Motor leads rise from the winding through a drilled aluminium wall into a connector box, and vibration would chafe them on the edges. This piece protects them. Heights are from the box's inside floor.
- Hole: through the box's floor, 3.8 mm thick and widening to 14.5 mm at the top, then 14 mm through the frame, whose inner side lies at -13.5. The stator's sheets lie against that side and reach 1 mm under the hole's edge, so nothing may stand out below it.
- Leads: three of 3 mm and two of 1.2 mm.
- Screws with 8 mm washers stand 13 mm to either side of the hole's middle.
- The winding's ends next to it may reach 155 °C.
- It is pushed in from the box and must stay there without a fastener.
- 6,000 a year.

With 155 °C close by, common rubbers would harden, so the bush is silicone, pressed in a shut mould that parts under the rim.

Its body is 14.6 mm across, tight in the frame's 14 mm hole, and holds by its own spring. Moulded silicone of this size varies by about 0.2 mm either way, which could take up the whole 0.2 mm of squeeze of a 14.2 mm body, and a loose bush can work its way out. At 14.6 mm, the smallest body still has 0.4 mm of squeeze. It reaches 13 mm down, so it lines both walls and their joint and ends 0.5 mm short of the frame's inner side, which leaves room for the squeeze to lengthen it a little. The lower end tapers over 1.2 mm to start it in the hole.

A rim, 16 mm across and 1.5 mm high, stops it on the box's floor. It is narrow because the washers begin 9 mm from the middle, and it keeps 1 mm away from them.

The bore is 11 mm, and about 10 mm once the hole squeezes it. Three 3 mm leads side by side in a triangle need 6.5 mm, so the two thin ones fit beside them with room to thread them. The bore's upper edge is rounded, where the leads bend into the box.

CAD program (FreeCAD, mm):

```python
"""Lead bush."""

import math
import FreeCAD as App
import Part
from FreeCAD import Vector

LEAD_HOLE = 14


def section(points):
    """A closed outline in the XZ plane; a third number rounds that corner."""
    corners = [Vector(p[0], 0, p[1]) for p in points]
    edges = []
    ends = []
    for i, p in enumerate(points):
        corner = corners[i]
        if len(p) > 2:
            back = (corners[i - 1] - corner).normalize()
            ahead = (corners[(i + 1) % len(corners)] - corner).normalize()
            half = back.getAngle(ahead) / 2
            start = corner + back * (p[2] / math.tan(half))
            end = corner + ahead * (p[2] / math.tan(half))
            middle = corner + (back + ahead).normalize() * (p[2] / math.sin(half) - p[2])
            ends.append((start, middle, end))
        else:
            ends.append((corner, None, corner))
    for i, (start, middle, end) in enumerate(ends):
        if middle is not None:
            edges.append(Part.Arc(start, middle, end).toShape())
        edges.append(Part.LineSegment(end, ends[(i + 1) % len(ends)][0]).toShape())
    return Part.Face(Part.Wire(edges))


BUSH_L, BUSH_BORE, BUSH_RIM = 13, 11, 1.5


def make_lead_bush():
    r = LEAD_HOLE / 2 + 0.3  # 0.6 of squeeze on the diameter, of which the moulding may take 0.2
    profile = section([
        (BUSH_BORE / 2, -BUSH_L),
        (r - 0.6, -BUSH_L),
        (r, 1.2 - BUSH_L),
        (r, 0),
        (r + 0.7, 0),
        (r + 0.7, BUSH_RIM, 0.5),
        (BUSH_BORE / 2 + 0.15, BUSH_RIM, 0.8),
    ])
    return profile.revolve(Vector(0, 0, 0), Vector(0, 0, 1), 360)


result = make_lead_bush()
Part.show(result)
```
